- Holds a wrist unit 28 mm below the foot of a robot arm, so that air tubes can leave the arm in between. Two share the job, 63 mm apart; 600 a year.
- Datum: axis of the M5 screw that runs through wrist and post into the arm's foot.
- Lengthwise, both neighbours are flat from 30 mm on one side of the screw to 8 mm on the other.
- Crosswise, tubes pass 6.6 mm from the screw's axis; outward, the foot's edge lies 5 mm from it at one post and 7 mm at the other.
- Loads from gripper and payload, on the pair: 20 N m in the plane through both screws, 10 N m across it.
- The wrist must stand square to the arm.

Squareness decides this piece: both posts must have the same height, so the two end faces are milled parallel at 28 mm. A round spacer would be cheaper. But within the tubes' 6.6 mm it could be only 13 mm across, and would give the wrist little footing lengthwise.

I use a flat block, 34 × 10 mm. It stays 1.6 mm clear of the tubes and stretches 26 mm to one side of the screw and 8 mm to the other, nearly filling the common seat.

In the plane of the screws, 20 N m over 63 mm is 320 N a post, next to nothing. Across it each post takes 5 N m. Over the short 8 mm side this pulls the screw with 625 N, well within an M5's preload.

6061 bar is light at the arm's end and strong enough. The hole is plain, 5.5 mm, because the thread is in the arm's foot.

The model, in OpenSCAD:

```openscad
// Wrist post. The screw's axis stands at x = 6, y = 0; the face on the wrist lies at z = 0.

$fn = 96;

eps = 0.01;
CLEAR_5 = 5.5;
POST_X = [-20, 14];
POST_T = 10;
POST_H = 28;
POST_R = 1;
POST_SCREW_X = 6;


module outline() {
    offset(r = POST_R) offset(delta = -POST_R)
        translate([POST_X[0], -POST_T / 2])
            square([POST_X[1] - POST_X[0], POST_T]);
}


module post() {
    difference() {
        linear_extrude(height = POST_H) outline();
        translate([POST_SCREW_X, 0, -eps])
            cylinder(d = CLEAR_5, h = POST_H + 2 * eps);
    }
}

post();
```
